Two levers of a castor's brake each turn on a cross pin between the sides of a steel fork. One design of pin serves both.

Distances from the outer face of the far side:
- the sides are 2 mm thick, and their outer faces 34 mm apart;
- holes in sides and levers: 4.1 mm;
- the levers bear close to the sides; the pedal's cheeks are centred 2.5 mm from the middle of each side's sheet.

Conditions:
- worst load 1.2 kN across the pin, shared by its two ends, when someone stamps on the pedal;
- slow, greased turning through 40° at most;
- the pin must stay in for life, and must not squeeze the sides onto the levers;
- it goes in from the far side, and only the near side is free for a tool.

Castors are used indoors on mopped floors. At two in each, we need 1,000,000 a year.

Spreading a solid end takes a hard blow, which could push the fork's sides in on the levers. So the pin has a head on one end and a shallow hollow in the other, whose thin rim is rolled over with little force.

The shank is 4 mm in diameter, with 0.1 mm of play in the holes. Each end takes 600 N at a lever of 2.5 mm: 1,500 N mm / 6.3 mm³ = 240 MPa in bending. That is too near the limit of the softest heading steel, so I use 23MnB4, cold-headed from wire and zinc plated.

The head is 7 mm across and 1.5 mm high, with a rounded edge. From its underside to the rolled rim is 34 mm, the width over the fork. The hollow is 3 mm across. Set, the rim is 6.2 mm wide and stands 0.8 mm out, which covers the 4.1 mm hole by 1 mm all round.

The model, in FreeCAD:

```python
"""Brake rivet."""

import FreeCAD as App
import Part
from FreeCAD import Vector

FORK_HALF = 17
RIVET_D, ROLL_D, ROLL_H, HOLLOW_D = 4, 6.2, 0.8, 3
RIVET_HEAD_D, RIVET_HEAD_H, HOLLOW_DEPTH = 7, 1.5, 0.8
HEAD_R, ROLL_R, HOLLOW_R = 1.2, 0.6, 0.9

grip = 2 * FORK_HALF


def lines(*points):
    """Straight edges through (x, z) points."""
    return Part.makePolygon([Vector(x, 0, z) for x, z in points]).Edges


def arc(start, centre, end):
    """Short arc between two (x, z) points about a centre."""
    a, c, b = [Vector(x, 0, z) for x, z in (start, centre, end)]
    middle = c + ((a - c) + (b - c)).normalize() * (a - c).Length
    return Part.Arc(a, middle, b).toShape()


bottom = -grip - ROLL_H
head_top = (RIVET_HEAD_D / 2 - HEAD_R, RIVET_HEAD_H)
head_side = (RIVET_HEAD_D / 2, RIVET_HEAD_H - HEAD_R)
roll_side = (ROLL_D / 2, bottom + ROLL_R)
roll_end = (ROLL_D / 2 - ROLL_R, bottom)
hollow_end = (HOLLOW_D / 2 + HOLLOW_R, bottom)
hollow_side = (HOLLOW_D / 2, bottom + HOLLOW_R)

edges = lines((0, RIVET_HEAD_H), head_top)
edges.append(arc(head_top, (head_top[0], head_side[1]), head_side))
edges += lines(
    head_side,
    (RIVET_HEAD_D / 2, 0),
    (RIVET_D / 2, 0),
    (RIVET_D / 2, -grip),
    (ROLL_D / 2, -grip),
    roll_side,
)
edges.append(arc(roll_side, (roll_end[0], roll_side[1]), roll_end))
edges += lines(roll_end, hollow_end)
edges.append(arc(hollow_end, (hollow_end[0], hollow_side[1]), hollow_side))
edges += lines(
    hollow_side,
    (HOLLOW_D / 2, HOLLOW_DEPTH - grip),
    (0, HOLLOW_DEPTH + HOLLOW_D / 3 - grip),
    (0, RIVET_HEAD_H),
)

profile = Part.Face(Part.Wire(edges))
result = profile.revolve(Vector(0, 0, 0), Vector(0, 0, 1), 360)
Part.show(result)
```
